When a spraying drone is folded for transport, each arm swings in beside the body and has to be held there until someone pulls it out by hand. The arm is a 40 mm carbon tube. Its axis comes to rest 67.5 mm outboard of a flat, upright mounting face, which has two 3.5 mm bores 78 mm apart, one above and one below the axis. The tube lies up to 7 degrees askew to that face and arrives on an arc about 7 degrees off square to it. A pull of roughly 60 N should free it, and the tube must not be scratched. It works outdoors among rain, dust and farm chemicals; 80,000 are needed a year.

The part must give way each time and spring back, so I mould it in a hard grade of TPU, about 74 Shore D, which is also kind to the carbon. An open ring with 7.5 mm walls takes the tube. Its lips reach past the tube's middle and leave a gap of about 36.5 mm, so the 40 mm tube has to spread them; I expect about 60 N, to be tested. Outside the gap the mouth flares to guide the arm in, and it is turned 7 degrees to face the arc. The bore is 40 mm at mid-width and opens 5 degrees toward both faces, which takes up most of the skew; the ring flexes for the rest. Two struts tie the ring to a 4 mm foot with two 4.5 mm holes for tapping screws. The clip is 16 mm wide. The foot and its holes need a slide in the mould.

CAD program (build123d, mm):

```python
"""Arm clip. The ring's axis runs along Z; the held tube's axis crosses it at the origin, at mid-width, up to 7 degrees askew.

The mounting face lies at x = -67.5, and X points away from it. Y runs from one screw hole to the other.
The mouth is turned toward -Y, so Y points up where the arm rises into the clip, and down where it comes down into it.
"""

import math
from build123d import *

DRAFT = 1
CLEAR = {3: 3.4, 4: 4.5, 5: 5.5, 6: 6.6}  # ISO 273 medium clearance holes
SIDES = (1, -1)  # the two signs of a mirrored pair
UP = (0, 0, 1)
ARM = {
    "front": dict(root=(352, 175, 541), heading=59, rise=-8, length=621, fold=117, controller=175),
    "rear": dict(root=(-250, 170, 382), heading=130, rise=6, length=667, fold=-124, controller=228),
}
TUBE_D = 40
TUB = {
    "front": dict(way=1, bay=280, far=385, floor=458, rim=580, grommet=(304, 130)),
    "rear": dict(way=-1, bay=-180, far=-318, floor=342, rim=420, grommet=(-268, 76)),
}
PIN_Y = 36
GUIDE_X = 184
GUIDE_OUT = 172
CLIP_W, CLIP_WALL, CLIP_JAW, CLIP_SCREWS = 16, 4, 7.5, 39  # in a hard grade, 74 Shore D, it should hold with about 60 N, to be tested
CLIP_LIP, CLIP_TURN = [(0, 17), (10, 18.5), (30, 34)], -7  # one side of the mouth, which faces the way that the arm swings in


def tan(angle):
    return math.tan(math.radians(angle))


def point(place, *xyz):
    return (place * Pos(*xyz)).position


def heading(place, *xyz):
    return point(place, *xyz) - place.position


def outline(corners, radius=0):
    area = sum(a[0] * b[1] - a[1] * b[0] for a, b in zip(corners, [*corners[1:], corners[0]]))
    with BuildSketch() as sketch:
        Polygon(*(corners if area > 0 else corners[::-1]), align=None)
        if radius:
            fillet(sketch.vertices(), radius)
    return sketch.sketch


def rect(x0, x1, y0, y1, radius=0):
    return outline([(x0, y0), (x1, y0), (x1, y1), (x0, y1)], radius)


def grown(sketch, amount):
    with BuildSketch() as wider:
        add(sketch)
        offset(amount=amount, kind=Kind.INTERSECTION)
    return wider.sketch


def pad(sketch, z0, z1, draft=DRAFT, mode=Mode.ADD, on=Plane.XY):
    """An extrusion that has the sketch's size at z0 and narrows by its draft toward z1."""
    height = abs(z1 - z0)
    if draft < 0:
        sketch, z0, z1, draft = grown(sketch, height * tan(-draft)), z1, z0, -draft
    with BuildPart(mode=Mode.PRIVATE) as prism:
        extrude(sketch, amount=height, dir=UP, taper=draft)
        if draft and z1 < z0:
            mirror(about=Plane.XY.offset(height / 2), mode=Mode.REPLACE)
    add(on.offset(min(z0, z1)) * prism.part, mode=mode)


def pocket(sketch, z0, z1, draft=DRAFT, on=Plane.XY):
    pad(sketch, z0, z1, draft, Mode.SUBTRACT, on)


def posts(spots, diameter, z0, z1, draft=DRAFT, mode=Mode.ADD, on=Plane.XY):
    """Round bosses that have their diameter at z0 and narrow by their draft toward z1."""
    height, foot = abs(z1 - z0), (Align.CENTER, Align.CENTER, Align.MIN)
    with Locations(*[on.location * Location((x, y, z0), (0 if z1 > z0 else 180, 0, 0)) for x, y in spots]):
        if draft:
            Cone(diameter / 2, diameter / 2 - height * tan(draft), height, align=foot, mode=mode)
        else:
            Cylinder(diameter / 2, height, align=foot, mode=mode)


def cored(spots, diameter, z0, z1, draft=0, on=Plane.XY):
    posts(spots, diameter, z0, z1, draft, Mode.SUBTRACT, on)


CENTRE = [(0, 0)]


def arm_place(end, side=1):
    """At the unfolded arm's inner end, on the drone (X forward, Y left, Z up): x out along the tube, z up, parallel to the arm's hinge pin."""
    (x, y, z), arm = ARM[end]["root"], ARM[end]
    return Pos(x, y * side, z) * Rot(0, 0, arm["heading"] * side) * Rot(0, -arm["rise"], 0)


def fold_side(end, side=1):
    return side * TUB[end]["way"]


def folded_tube(end, x):
    """Where the left tube's axis crosses x when the arm is folded."""
    place = arm_place(end) * Pos(0, PIN_Y * fold_side(end)) * Rot(0, 0, ARM[end]["fold"]) * Pos(0, -PIN_Y * fold_side(end))
    along = heading(place, 1, 0, 0)
    return place.position + along * ((x - place.position.X) / along.X)


CLIP_REACH = round(folded_tube("front", GUIDE_X).Y - GUIDE_OUT, 1)

foot = CLIP_WALL - CLIP_REACH
with BuildPart() as part:
    for s in SIDES:
        top = s * CLIP_W / 2
        posts(CENTRE, TUBE_D + 2 * CLIP_JAW, 0, top)
        pad(rect(-CLIP_REACH, foot, -CLIP_SCREWS - 7, CLIP_SCREWS + 7, 1), 0, top, 0)
        for y in SIDES:  # two struts
            pad(outline([(foot - 1, 20 * y), (foot - 1, 24 * y), (-17, 13 * y), (-19, 9 * y)]), 0, top)
    for s in SIDES:
        cored(CENTRE, TUBE_D, 0, s * CLIP_W, -5)
    pocket(Rot(0, 0, CLIP_TURN) * outline(CLIP_LIP + [(x, -y) for x, y in CLIP_LIP[::-1]]), -CLIP_W, CLIP_W, 0)
    cored([(s * CLIP_SCREWS, 0) for s in SIDES], CLEAR[4], -CLIP_REACH, foot, on=Plane.YZ)

result = part.part
```
